Please design the fixed anchor for the two opening springs, which throw the breaker's contacts apart.

It sits across a block 20 mm wide with a 10 mm bore. A 4 mm cheek with a 10.2 mm hole lies on each side, so the outer faces are 14 mm from the middle plane. The block is in place between its cheeks before the anchor goes in from the side.

Each spring pulls on an M6 eye bolt, 36 mm from the middle plane and square to the anchor's axis. A nut on each side of the anchor, 10 mm across flats, sets the bolt and locks it. Each spring pulls with up to 340 N. Its line slopes by 11° with the breaker open and 9° with it closed, and the bolt should stay in that line.

Expect 10,000 operations inside a rainproof outdoor box. Yearly need: 1,500.

A pin that can turn lets the springs line up their own eye bolts as the slope changes. It is one bar of C45, Ø9.95 and 84.8 mm long, ground centreless. With no head or step it slides through cheeks and block from either side.

Two circlips keep it there. Their grooves begin 14.2 mm from the middle, 0.2 mm outside the cheeks. The pin bends most at the block's edge: 340 N × 26 mm = 8.8 N m on Ø9.95 gives 91 MPa, which C45 carries without hardening.

At each end, two flats 8 mm apart give the nuts a square seat, where a round bar would offer only a line. They are 12.8 mm long, so a nut 10 mm across can turn on them, but only 5.9 mm wide, so it overhangs by 2 mm on each side. A 6.4 mm hole through the flats passes the M6 bolt and cuts each flat in two. The nut bears on the lands at both ends of the hole, about 17 mm² in all, and 340 N presses on them with only 20 MPa. The flats are milled and the holes drilled in a jig, so that both bolts point the same way.

The model, in FreeCAD:

```python
"""Anchor hook pin. Slides through block and cheeks, between two circlips. Each end takes the eye bolt of an opening spring, whose pull turns it into line."""

import FreeCAD as App
import Part
from FreeCAD import Vector

PLAY = 0.05  # comes off a shaft that runs
FLOAT = 0.2  # between faces that turn on each other
EYE_BOLT_HOLE = 6.4
EYE_BOLT_SEATS = 8
PIN_D = 10
CHEEK_Y = 10
CHEEK_T = 4
OPENING_Y = 36
CIRCLIP_GROOVE, CIRCLIP_T = 9.6, 1  # DIN 471 10 x 1


def lead_in(part, size=0.5):
    """Chamfers the outer edge at both ends of a turned piece."""
    end = part.BoundBox.ZMax
    rims = [e for e in part.Edges if abs(abs(e.CenterOfMass.z) - end) < 0.01]
    return part.makeChamfer(size, rims)


def groove(z, width):
    """The ring to cut for a circlip groove from z upwards."""
    ring = Part.makeCylinder(PIN_D, width, Vector(0, 0, z))
    return ring.cut(Part.makeCylinder(CIRCLIP_GROOVE / 2, width, Vector(0, 0, z)))


def cross_hole(d, z, length=80):
    return Part.makeCylinder(d / 2, length, Vector(-length / 2, 0, z), Vector(1, 0, 0))


def flats(z0, z1, across):
    return [
        Part.makeBox(20, 40, z1 - z0, Vector(x, -20, z0))
        for x in (-across / 2 - 20, across / 2)
    ]


d, cheek = PIN_D - PLAY, CHEEK_Y + CHEEK_T + FLOAT
end = OPENING_Y + EYE_BOLT_HOLE
width = CIRCLIP_T + 0.1

part = lead_in(Part.makeCylinder(d / 2, 2 * end, Vector(0, 0, -end)))
for z in (-cheek - width, cheek):
    part = part.cut(groove(z, width))
for z in (-OPENING_Y, OPENING_Y):
    for flat in flats(z - EYE_BOLT_HOLE, z + EYE_BOLT_HOLE, EYE_BOLT_SEATS):
        part = part.cut(flat)
    part = part.cut(cross_hole(EYE_BOLT_HOLE, z))

result = part.removeSplitter()
Part.show(result)
```
